- Gives an M6 screw from below a hold on the chassis, to draw down a wooden deck or the tall body on it.
- It joins the outer side of a steel rail 40 wide and 30 high, a tube with a 2 mm wall and outer corners of 4 mm radius. Datum: that side and the rail's top.
- The screw's axis is vertical, 18 mm out from the rail's side. Its head is 10 mm across.
- The deck lies flat on the rail's top and on this piece, so nothing may stand above that level.
- Threads in the wood may be 0.7 mm out of place in any direction.
- Worst pull on the screw: 600 N, when someone pushes the handrail sideways.
- Wet from below.
- 80 a year.

A short cantilever is enough here. The pull of 600 N at 18 mm makes 10.8 N m at the weld. A 6 mm steel plate 32 mm wide, less its 2 mm corner radii, has 168 mm³ there, which gives about 64 MPa. The rail's corner is round, so only the lowest 2 mm of the tab's end touch its side. The groove above must be filled with weld and ground flush for the deck, and a fillet run below; a weld below alone would not hold. The weakest place is then the rail's 2 mm wall. Its top and side share the moment, and along 28 mm of weld they bear 2 x 28 x 2²/4 x 235 = 13.2 N m before they give, so they hold the 10.8 N m even without help from the rail on either side.

It is a flat laser-cut blank, 36 x 32 mm, with nothing to bend. The hole sits in its middle, so it can't be welded on back to front or upside down. The hole is 7.6 mm for an M6 screw; that leaves 0.8 mm all round for the wood's errors, and the 10 mm head still covers it. S235 welds readily to the rail.

The part in FreeCAD (millimetres):

```python
"""Deck tab. The origin is on the screw's axis, at the underside; the rail's side is at x = -18 and its top at z = 6."""

import FreeCAD as App
import Part
from FreeCAD import Vector

TAB_L, TAB_W, TAB_T = 36, 32, 6
CLEAR = {3: 3.4, 4: 4.5, 5: 5.5, 6: 6.6, 8: 9}  # ISO 273

flat = Part.makeBox(TAB_L, TAB_W, TAB_T, Vector(-TAB_L / 2, -TAB_W / 2, 0))
flat = flat.makeFillet(2, [e for e in flat.Edges if e.BoundBox.ZLength > TAB_T / 2])

d = CLEAR[6] + 1
flat = flat.cut(Part.makeCylinder(d / 2, TAB_T + 2, Vector(0, 0, -1)))

result = flat
Part.show(result)
```
